A fibre sensor that finds empty pockets in carrier tape hangs on an arm from an upright post, and this part fixes the post to the flat back of a rail 25 mm high. The post is 7.94 mm in diameter, its axis is 7 mm behind the rail's back, and it rises 65 mm above the rail's top; with arm and sensor it weighs under 50 g, and it must be free to turn and rise for aiming and then be locked. A table lies on the rail's top and covers everything from 5 mm upstream of the post's axis, another bracket begins 16 mm downstream of it, and 120 are made a year for a clean indoor room.

The load is only half a newton, so aim and room decide the shape. The foot is a plain block, 26 × 15 × 15.5 mm, milled from 6061 bar. Its top is flush with the rail's top, so the table passes over its upstream end.

The post's seat is reamed to 8 mm right through. With 0.06 mm of play over about 15 mm of post, the top can lean 0.06/15 × 65 = 0.26 mm before it is locked, which is little enough to aim by hand. The open bore lets the post turn and slide, and an M4 screw from behind then clamps it.

Two more M4 screws hold the foot to the rail, one on each side of the post and 16 mm apart, so the block cannot turn on the rail's back. All three are reached from the rear. The wall between post and rail is 3 mm.

The part in build123d (millimetres):

```python
"""Sensor foot."""

from typing import NamedTuple
from build123d import *

PX = (1, 0, 0)
PY = (0, 1, 0)
NY = (0, -1, 0)
UP = (0, 0, 1)
DOWN = (0, 0, -1)
CUT = Mode.SUBTRACT
HOME = Location()
CAP = "ISO4762"
SUNK = "ISO10642"
GRUB = "ISO4026"
PITCH = {3: 0.5, 4: 0.7, 5: 0.8, 6: 1, 8: 1.25, 14: 2}
CLEAR = {3: 3.4, 4: 4.5, 5: 5.5, 6: 6.6}
COUNTERBORE = {3: 6, 4: 8, 5: 10, 6: 11}
LEAD_IN = 0.4


def seat(at, way, across=None):
    """A frame at a point, with its z along way."""
    return Plane(at, x_dir=across or (PY if abs(way[0]) > 0.999 else Vector(PX) - Vector(way) * way[0]), z_dir=way).location


def about(middle, size):
    return middle - size / 2, middle + size / 2


class Screws(NamedTuple):
    """A set of like screws. Each seat lies under a head, with its z pointing away from the work."""
    kind: str
    d: int
    length: int
    seats: list

    def on(self, *frames):
        return self._replace(seats=[f * s for f in frames for s in self.seats])

    def pair(self, frames):
        rear = [seat((s.position.X, -s.position.Y, s.position.Z), ((w := s.z_axis.direction).X, -w.Y, w.Z)) for s in self.seats]
        return self._replace(seats=[frames[0] * s for s in rear] + [frames[1] * s for s in self.seats])

    def side(self, k):
        half = len(self.seats) // 2
        return self._replace(seats=self.seats[k * half:(k + 1) * half])


def screws(kind, d, length, way, *points):
    return Screws(kind, d, length, [seat(p, way) for p in points])


RAIL_W = 25
RAIL_TOP = 155
SENSOR_AT = Pos(91, -32, RAIL_TOP)
SENSOR_POST_D = 8
SENSOR_FOOT_SCREWS = screws(CAP, 4, 20, NY, (-8, -8, -10.5), (8, -8, -10.5))
SENSOR_POST_SCREW = screws(CAP, 4, 5, NY, (0, -9, -5))


def block(x, y, z, mode=Mode.ADD):
    with Locations((min(x), min(y), min(z))):
        Box(abs(x[1] - x[0]), abs(y[1] - y[0]), abs(z[1] - z[0]), align=Align.MIN, mode=mode)


def boss(d, span, *places, mode=Mode.ADD):
    with Locations(*[p * Pos(0, 0, sum(span) / 2) for p in places or [HOME]]):
        Cylinder(d / 2, abs(span[1] - span[0]), mode=mode)


def bore(d, span, *places):
    boss(d, span, *places, mode=CUT)


def fit_bore(d, span, place=HOME, mouths=1):
    """A reamed or bored hole, with a lead-in at the first end of span or at both."""
    bore(d, span, place)
    for mouth, far in (span, span[::-1])[:mouths]:
        with Locations(place * seat((0, 0, mouth), UP if far > mouth else DOWN)):
            Cone(d / 2 + LEAD_IN, d / 2, LEAD_IN, align=(Align.CENTER, Align.CENTER, Align.MIN), mode=CUT)


def clearance(s, grip, sunk=0):
    """Clearance holes, grip deep under the heads; sunk is the depth of a counterbore."""
    bore(CLEAR[s.d], (-grip, 0), *s.seats)
    if sunk:
        bore(COUNTERBORE[s.d], (0, sunk), *s.seats)
    if s.kind == SUNK:
        with Locations(*s.seats):
            Cone(s.d / 2, 1.12 * s.d, 0.62 * s.d, align=(Align.CENTER, Align.CENTER, Align.MAX), mode=CUT)


def drilled(d, depth, *places):
    """Blind holes under the places, with the drill's point."""
    bore(d, (-depth, 0), *places)
    with Locations(*[p * Pos(0, 0, -depth) * Rot(180, 0, 0) for p in places]):
        Cone(d / 2, 0, 0.3 * d, align=(Align.CENTER, Align.CENTER, Align.MIN), mode=CUT)


def tapped(s, through=0, spare=2):
    """Tapped holes: through to that depth under the seat, or blind, spare pitches past the screw with the tap drill two more."""
    pitch, above = PITCH[s.d], 6 if s.kind == GRUB else 0
    bore(s.d, (-(through or s.length + spare * pitch), above), *s.seats)
    if not through:
        drilled(s.d - pitch, s.length + (spare + 2) * pitch, *s.seats)


with BuildPart() as part:
    block(about(0, 26), (-8, -RAIL_W - SENSOR_AT.position.Y), (-15.5, 0))
    fit_bore(SENSOR_POST_D, (0, -15.5))
    clearance(SENSOR_FOOT_SCREWS, 15)
    tapped(SENSOR_POST_SCREW, through=7)

result = part.part
```
